An air cylinder on a robot's gripper has to stand clear of the frame below it. Design the foot that holds it up.

Measure from the centre of the robot's tool flange: y forward, z up.

- Below: a flat plate with its top at z = -13. Two M5 screws come up through it at (0, 94) and (0, 130).
- Above: the cylinder's 54 mm square end at z = 34, centred on y = 112. Four long M5 screws come down through it at ±20 mm.
- Beside: frame ribs with inner faces at x = ±30, up to z = 24, from y = 47 to 123.
- In front: a valve block from y = 145.

The cylinder pushes or pulls straight up and down with up to 750 N. Dry indoor air; 1,000 a year. The gripper is carried by the arm, so keep it light.

The height is given: 47 mm between plate and cylinder. The load is small. Over a foot of 34 x 54 mm, 750 N makes 0.4 MPa, so shape matters more than strength.

The part is milled from a 6061 block, foot first. At the top it is a 54 mm square flange, 12 mm thick, matching the cylinder's end. Below that it narrows to 34 mm. This saves weight and leaves 13 mm to the ribs on each side, while the flange passes them with 3 mm.

The narrow foot also helps the threads. The cylinder's screws stand 20 mm from the middle, just outside the foot, so their holes run right through the flange and are tapped without blind ends. The two threads in the underside are 12 mm deep.

In front, 6 mm remain to the valve block.

The part in CadQuery (millimetres):

```python
"""Pedestal."""

import cadquery as cq

PITCH = {3: 0.5, 4: 0.7, 5: 0.8, 6: 1, 8: 1.25, 10: 1.5, 12: 1.75, 16: 2, 20: 2.5, 24: 3}
HEAD_Z = (-25, -13)
FLIP_Y, FLIP_Z = 112, (34, 109)
FLIP_BOLTS = [(20, -20), (20, 20), (-20, 20), (-20, -20)]
PEDESTAL_SCREWS = [(0, 94), (0, 130)]


def tapped(points, size, mouth, depth):
    """Blind tapped holes, upward from their mouth: the thread, and the tap drill beyond it."""
    start = cq.Workplane("XY", origin=(0, 0, mouth)).pushPoints(points)
    thread = start.circle(size / 2).extrude(depth)
    drill = start.circle(round(size - PITCH[size], 1) / 2).extrude(depth + 2 * PITCH[size])
    return thread.union(drill)


flange = (
    cq.Workplane("XY", origin=(0, FLIP_Y, FLIP_Z[0] - 12))
    .rect(54, 54)
    .extrude(12)
)
flip_holes = (
    cq.Workplane("XY", origin=(0, FLIP_Y, FLIP_Z[0]))
    .pushPoints(FLIP_BOLTS)
    .circle(5 / 2)
    .extrude(-12)
)

pedestal = (
    cq.Workplane("XY", origin=(0, FLIP_Y, HEAD_Z[1]))
    .rect(34, 54)
    .extrude(FLIP_Z[0] - 12 - HEAD_Z[1])
    .union(flange)
    .cut(flip_holes)
    .cut(tapped(PEDESTAL_SCREWS, 5, HEAD_Z[1], 12))
)

result = pedestal
```
